A plastic cable liner slides into the bore of a robot's forearm from the front. It must stay put while the cable inside it twists and drags, yet come out in a minute for a cable change.

Seen along the bore's axis, which is the origin, with x to the right and z up, in mm:
- The liner is 44.8 across. It has a slot on top, 2.5 wide along the axis, with a flat floor at z = 16.8.
- The slot's rear side is about level with a flat wall, which has M3 threads at (0, 29.5) and (10, 28).
- Side walls stand at x = ±33.
- Drag along the axis is up to 100 N, with a small twist either way.

Spatter can reach it. One per robot, 1,500 robots a year.

A flat plate screwed to the wall, with its edge in the slot, stops both movements at once. I laser cut it from 2 mm 5052 sheet and paint it. No bend or machining is needed.

Two millimetres in a 2.5 mm slot leave enough play to slip it in. The lower edge is straight and lies at z = 17, 0.2 above the slot's floor. It reaches 5.4 mm into the liner at the middle, so 100 N of drag bears on a broad strip of plastic. The edge runs from x = -8 to 24, on both sides of the centre, so the flat floor meets it whichever way the liner tries to turn.

The top ends at z = 35, just above the two 3.4 mm screw holes, and the right flank slopes in. Two screws free the plate, which then lifts out upward.

The part in build123d (millimetres):

```python
"""Liner keeper."""

import math
from types import SimpleNamespace
from build123d import *

COVER_T = 2
CLEAR = {3: 3.4, 4: 4.5, 5: 5.5, 6: 6.6, 8: 9, 10: 11, 12: 13.5, 16: 18}
ROLL_LINER = SimpleNamespace(start=112, body=153, keeper=186, end=191, d=45, sleeve=33, bore=29, groove=13, floor=16, slot=17)


def outline(corners):
    """A face in XY from corners (u, v) or (u, v, radius)."""
    points, edges, ends = [Vector(*c[:2]) for c in corners], [], []
    for k, corner in enumerate(corners):
        p, r = points[k], corner[2] if len(corner) > 2 else 0
        a, b = (points[k - 1] - p).normalized(), (points[(k + 1) % len(points)] - p).normalized()
        half = math.radians(a.get_angle(b)) / 2
        ends.append((p + a * (r / math.tan(half)), p + (a + b).normalized() * (r / math.sin(half) - r), p + b * (r / math.tan(half))))
    for k, (start, middle, end) in enumerate(ends):
        if (start - ends[k - 1][2]).length > 1e-6:
            edges.append(Edge.make_line(ends[k - 1][2], start))
        if (end - start).length > 1e-6:
            edges.append(Edge.make_three_point_arc(start, middle, end))
    face = Face(Wire(edges))
    return face if face.normal_at().Z > 0 else -face


def disc(u, v, r):
    return Face(Wire.make_circle(r, Plane((u, v, 0))))


KEEPER_SCREWS = [(0, ROLL_LINER.keeper, 29.5), (10, ROLL_LINER.keeper, 28)]


def blank(corners, round_holes=(), windows=()):
    """A flat outline less round holes (u, v, d) and windows."""
    return Face(outline(corners).outer_wire(), [disc(u, v, d / 2).outer_wire() for u, v, d in round_holes] + [outline(w).outer_wire() for w in windows])


def liner_keeper_blank():
    """In x and z from the bore's axis, with z drawn along y; its lower edge lies in the liner's slot."""
    return blank([(-8, ROLL_LINER.slot, 1), (24, ROLL_LINER.slot, 2), (17, 35, 12), (-8, 35, 3)], [(x, z, CLEAR[3]) for x, _, z in KEEPER_SCREWS])


face = liner_keeper_blank()
thick = COVER_T

with BuildPart() as cover:
    extrude(face, thick, dir=(0, 0, 1))

result = cover.part
```
